The part is an upright that carries two toothbrush clamps and is lifted 20 mm, up to twice a second.

Heights are from its foot, which stays 27 mm above the rig's base at its lowest. Behind it is a guided plate with three M5 threads: 12.7 mm left of centre at heights 25.5 and 131.5, and 12.7 right at 25.5. The clamps stand on the front face. Each has a stem with an M5 thread 8 deep. One is 12.7 left at 221.5, the other 12.7 right at 159.5. An angle that takes the lifting rod sits on top, with two holes for M6 screws 25.4 apart.

Each brush pushes back with up to 5.5 N, 66 mm in front of the face. The moving mass should stay low, since a crank shakes it sideways as well. Slurry runs down it. One a year.

The screw lines lie 25.4 mm apart in every joint, which matches a double T-slot profile of 50.8 x 25.4 mm. It is hollow, so it is light for its stiffness, and its two cores are already in place for the top screws. Aluminium stands the slurry.

I saw it to 238 mm, which leaves 16.5 above the axis of the upper clamp's screw. The cores are tapped M6, 22 deep, at the top end. That clamp screw crosses the left core, so only 14 mm is free above its shank. The top screws are therefore M6 x 16, which enter by 12.8 through the angle's 3.2 mm wall; a 20 mm screw would jam on the clamp screw and leave the angle loose.

The cross holes are 5.5 mm and are drilled from both faces. The three plate screws go in from the front and the two clamp screws from behind. Each has a 10 mm counterbore, 8.2 deep, which goes through the slot to its floor, so the heads bear on the core and not on the thin slot lips. That leaves 17.2 mm under the head, and a 25 mm screw enters a clamp stem by 7.8 of its 8 mm.

The part in FreeCAD (millimetres):

```python
"""Column."""

import FreeCAD as App
import Part
from FreeCAD import Vector

Y = Vector(0, 1, 0)
Z = Vector(0, 0, 1)
CLEAR = {3: 3.4, 4: 4.5, 5: 5.5, 6: 6.6}
BAR, BAR_R = 25.4, 1.5
SLOT_W, SLOT_LIP, SLOT_INSIDE, SLOT_DEPTH, SLOT_FLOOR = 6.5, 2.2, 14.3, 8.2, 5.8
CORE_D = 5
LINES, LINE_W, LINE_DEPTH = (6, 9.2), 1, 0.3
HALF = BAR / 2
COLUMN_Z = 42.5
COLUMN_L = 238
COLUMN_PLATE_Z = 121
COLUMN_BOLTS = 106
CLAMPS = [(-HALF, 264, 4.5), (HALF, 202, 0)]  # x from the column's middle, z, tilt


def round_bar(at, way, d, length):
    return Part.makeCylinder(d / 2, length, Vector(*at), way)


def clear(size, at, along, depth, seat):
    """A clearance hole; seat: (diameter, depth) of its counterbore."""
    return round_bar(at, along, CLEAR[size], depth).fuse(round_bar(at, along, *seat))


def spaced(count, pitch):
    return [(k - (count - 1) / 2) * pitch for k in range(count)]


def grid(along, across):
    return [(a, b) for a in spaced(2, along) for b in spaced(2, across)]


COLUMN_SCREWS = [clear(5, (x, -HALF, COLUMN_PLATE_Z - COLUMN_Z + z), Y, BAR, seat=(10, SLOT_DEPTH)) for x, z in grid(BAR, COLUMN_BOLTS)[:3]]
COLUMN_CLAMP_HOLES = [clear(5, (x, HALF, z - COLUMN_Z), -Y, BAR, seat=(10, SLOT_DEPTH)) for x, z, _ in CLAMPS]
COLUMN_CORES = [round_bar((x, 0, COLUMN_L), -Z, 6, 22) for x in spaced(2, BAR)]


def prism(points, length):
    corners = [Vector(x, y, 0) for x, y in points]
    return Part.Face(Part.makePolygon(corners + corners[:1])).extrude(Z * length)


def both_sides(half):
    return half + [(-x, y) for x, y in reversed(half)]


def framing_outline(cells):
    """Corners of a T-slot profile that is one or two cells wide."""
    slope_from = SLOT_DEPTH - (SLOT_INSIDE - SLOT_FLOOR) / 2
    half = [(SLOT_FLOOR / 2, SLOT_DEPTH), (SLOT_INSIDE / 2, slope_from), (SLOT_INSIDE / 2, SLOT_LIP), (SLOT_W / 2, SLOT_LIP), (SLOT_W / 2, 0)]
    half += [p for u in LINES for p in ((u - LINE_W / 2, 0), (u, LINE_DEPTH), (u + LINE_W / 2, 0))]
    cell = both_sides(half[::-1])
    corners = []
    for turn, (count, reach) in enumerate([(cells, HALF), (1, cells * HALF)] * 2):
        side = [(middle + u, reach - depth) for middle in spaced(count, -BAR) for u, depth in cell] + [(-count * HALF, reach)]
        for _ in range(turn):
            side = [(-y, x) for x, y in side]
        corners += side
    return corners


def framing_void():
    """The hollow between the cores of the double profile."""
    neck = HALF - SLOT_INSIDE / 2 - SLOT_LIP
    quarter = [(SLOT_DEPTH, SLOT_FLOOR / 2), (neck, SLOT_FLOOR / 2 + SLOT_DEPTH - neck), (neck, HALF - SLOT_LIP)]
    return both_sides([(x, -y) for x, y in reversed(quarter)] + quarter)


def framing(cells, length):
    bar = prism(framing_outline(cells), length)
    corners = [
        e for e in bar.Edges
        if abs(abs(e.CenterOfMass.x) - cells * HALF) < 1e-4 and abs(abs(e.CenterOfMass.y) - HALF) < 1e-4
    ]
    bar = bar.makeFillet(BAR_R, corners)
    hollows = [round_bar((x, 0, 0), Z, CORE_D, length) for x in spaced(cells, BAR)]
    if cells == 2:
        hollows.append(prism(framing_void(), length))
    return bar.cut(hollows)


column = framing(2, COLUMN_L)
for hole in COLUMN_SCREWS + COLUMN_CLAMP_HOLES + COLUMN_CORES:
    column = column.cut(hole)

result = column.removeSplitter()
Part.show(result)
```
